We need the long middle piece of a levelling rod for a palletizing robot, 1,000 a year. The rod holds the load upright, so every tenth of a millimetre that it stretches tilts the crate.

Its pins are 1,280 mm apart. At each end sits a cast steel eye that will be welded on all round. The eye's neck ends in a shoulder of 42 mm diameter, 95 mm from the pin's centre, and a short spigot beyond it can be made to suit your piece.

The force runs straight along the rod, up to 8.4 kN, pulling and pushing by turns at every cycle. Keep the stretch below 0.15 mm. It works in the open beside the arm, is hosed down daily, and may get a knock from a crate.

Between the shoulders, 1,280 - 2 × 95 = 1,090 mm remain. A plain length of tube fills that: 40 mm outside, 4 mm wall, sawn to length and bevelled outside at both ends.

Its section is 452 mm². At 8.4 kN that gives 19 MPa, and a stretch of 8,400 × 1,090 / (210,000 × 452) = 0.10 mm. Pull and push together make a range of 37 MPa. A weld through the full wall lasts at that, as its limit is about 50 MPa.

The rod is also pushed. Over 1,280 mm the tube buckles at about 94 kN, eleven times the load. A solid bar of the same weight would be 24 mm thick and buckle at 21 kN, with little left for a knock.

S355 welds easily to the cast eyes. The 32 mm bore takes their spigots, which line everything up for welding. The 40 mm outside leaves only a 1 mm step to the 42 mm shoulder, and plain square ends would give the weld no groove. A fillet on that step would have a throat of 0.7 mm and see a range of about 190 MPa, far too much. Both ends therefore have an outside bevel of 3 mm at 45°, which leaves 1 mm of the wall square, so that the weld reaches through to the spigot. Paint goes on after welding.

The model, in build123d:

```python
"""Rear rod: its tube, along z from one end at z = 0. The pins' centres lie 95 mm beyond its ends."""

from collections import namedtuple
from build123d import *

LOWER_LENGTH = 1280
LEAD_IN = 1
PITCH = {3: 0.5, 4: 0.7, 5: 0.8, 6: 1, 8: 1.25, 10: 1.5, 12: 1.75, 16: 2, 20: 2.5, 24: 3, 36: 2}
ABOVE, BELOW = (Align.CENTER, Align.CENTER, Align.MIN), (Align.CENTER, Align.CENTER, Align.MAX)
Seat = namedtuple("Seat", "name place d depth inner fit island", defaults=(0, False, False))
Flat = namedtuple("Flat", "name place length width depth")
SUNK_HEAD = 26.9
EYE_NECK = 95
ROD_TUBE_D, ROD_TUBE_WALL = 40, 4
WELD_BEVEL = 3  # at 45 degrees, outside on both ends; 1 mm of the wall stays square


def profile(points, plane=Plane.XZ):
    """A polygon through (a, b) or (a, b, corner radius)."""
    with BuildSketch() as sketch:
        with BuildLine():
            Polyline([p[:2] for p in points], close=True)
        make_face()
        for a, b, radius in (p for p in points if len(p) == 3):
            fillet(sketch.vertices().sort_by_distance((a, b, 0))[0], radius)
    return plane * sketch.face()


def tap_drill(d):
    return round(d - PITCH[d] + 0.01, 1)


def drilled_depth(holes):
    return holes.depth + 4 * PITCH[holes.d] if holes.kind == "tap" else holes.depth


def machine(features):
    """Cuts seats, flats and holes from the part that is being built."""
    for f in features:
        if isinstance(f, Seat):
            r, inner, lead = f.d / 2, f.inner / 2 * f.island, LEAD_IN * f.fit
            outside = [(r, f.depth - lead), (r + lead, f.depth)] if lead and not f.island else [(r, f.depth)]
            inside = [(inner - lead, f.depth), (inner, f.depth - lead)] if lead and f.island else [(inner, f.depth)]
            revolve(profile([(inner, 0), (r, 0), *outside, *inside]).moved(f.place), Axis(f.place), mode=Mode.SUBTRACT)
        elif isinstance(f, Flat):
            with Locations(f.place):
                Box(f.length, f.width, f.depth, align=ABOVE, mode=Mode.SUBTRACT)
        else:
            with Locations(*f.places):
                Cylinder(f.d / 2, f.depth, align=BELOW, mode=Mode.SUBTRACT)
                if f.kind == "tap":
                    Cylinder(tap_drill(f.d) / 2, drilled_depth(f), align=BELOW, mode=Mode.SUBTRACT)
                if f.kind == "sunk":
                    Cone(f.d / 2, SUNK_HEAD / 2, (SUNK_HEAD - f.d) / 2, align=BELOW, mode=Mode.SUBTRACT)
                if f.spot:
                    Cylinder(f.spot[0] / 2, f.spot[1], align=ABOVE, mode=Mode.SUBTRACT)


d = ROD_TUBE_D
bore = ROD_TUBE_D - 2 * ROD_TUBE_WALL
length = LOWER_LENGTH - 2 * EYE_NECK
holes = ()

with BuildPart() as p:
    with BuildSketch():
        Circle(d / 2)
        if bore:
            Circle(bore / 2, mode=Mode.SUBTRACT)
    extrude(amount=length)
    chamfer(p.edges().filter_by(GeomType.CIRCLE).sort_by(SortBy.RADIUS)[-2:], WELD_BEVEL)
    machine(holes)

result = p.part
```
